A power strip's mains cord must withstand a pull of 60 N without loading its soldered cores. This part presses the cord against the housing.

Datum: the cord's axis at the middle of the anchorage.
- Cord: PVC sheath, 7 mm nominal; supplies down to 6.3 mm must be held too.
- Housing side: two saddles across the cord, 2.1 mm either way along it, with faces 2.85 mm above the axis. Between them a web runs along the cord, its edge 3.5 mm above the axis.
- Two screw bosses, 6.2 mm across, 7.5 mm either side of the axis, end at the same height. Screws are 2.9 × 19 mm, driven from below, with heads 2.4 mm high.
- The housing's floor lies 12 mm below the axis.
- The part is near mains conductors and must be flame retardant.
- Hand assembly; one per strip, 150,000 a year.

Friction from squeezing alone would depend on the sheath, so the clamp also bends the cord. It has three teeth, each 1 mm thick. The outer two face the saddles and leave 5.7 mm, a squeeze of 1.3 mm or 19% on a 7 mm cord. The middle one stands 0.6 mm higher and kinks the cord between the saddles, where the web's edge lies 0.65 mm further back than their faces. Holding 60 N remains to be tested.

The feet round the screws end 0.5 mm short of the bosses. The screws therefore press on the cord and not on plastic, and can follow a thinner one. The price is that overdriving them squeezes a 7 mm cord by 1.8 mm, or 26%, so the driver's torque has to be limited.

The body is a 22 × 7 mm slot shape, 3 mm thick, with 8.8 mm between the feet for the cord. Tough PA6 V0 suits the bending, and a simple multi-cavity mould with two core pins makes it.

The model, in CadQuery:

```python
"""Cord clamp. Its screws press it on the sheath, and its feet stay short of the bosses, so that a thin cord is taken up too.

The origin is the middle of the clamp's underside; the cord's axis runs along x, 6.85 mm above it.
SEAM_Z (the cord's axis), SADDLE_Z and CLAMP_Z are heights above the housing's underside.
"""

import cadquery as cq

SEAM_Z = 14
DRAFT = 1
RIB_DRAFT = 0.5
CLEAR_D = 3.4
BOSS_D = 6.2
CORD_D = 7
CLAMP_SPACING = 15
CLAMP_WIDTH = 7
CLAMP_THICK = 3
TOOTH, TOOTH_PITCH, KINK, SQUEEZE, TAKE_UP = 1, 2.1, 0.6, 1.3, 0.5
CLAMP_GAP = CORD_D - SQUEEZE
SADDLE_Z = SEAM_Z + CLAMP_GAP / 2
CLAMP_Z = SADDLE_Z - CLAMP_GAP - TOOTH - CLAMP_THICK
UP = (True, True, False)


def level(z):
    return cq.Workplane("XY", origin=(0, 0, z))


height = SADDLE_Z - TAKE_UP - CLAMP_Z
clamp = (
    cq.Workplane("XY")
    .slot2D(CLAMP_SPACING + CLAMP_WIDTH, CLAMP_WIDTH, 90)
    .extrude(CLAMP_THICK, taper=DRAFT)
)
# Two teeth face the saddles; the third kinks the cord between them
for x, rise in ((-TOOTH_PITCH, TOOTH), (0, TOOTH + KINK), (TOOTH_PITCH, TOOTH)):
    clamp = clamp.union(
        level(CLAMP_THICK).center(x, 0).box(TOOTH, CLAMP_SPACING, rise, centered=UP)
    )
bosses = (
    level(CLAMP_THICK)
    .rarray(1, CLAMP_SPACING, 1, 2)
    .circle(BOSS_D / 2)
    .extrude(height - CLAMP_THICK, taper=DRAFT)
)
holes = (
    cq.Workplane("XY")
    .rarray(1, CLAMP_SPACING, 1, 2)
    .circle(CLEAR_D / 2)
    .extrude(height, taper=RIB_DRAFT)
)

result = clamp.union(bosses).cut(holes)
```
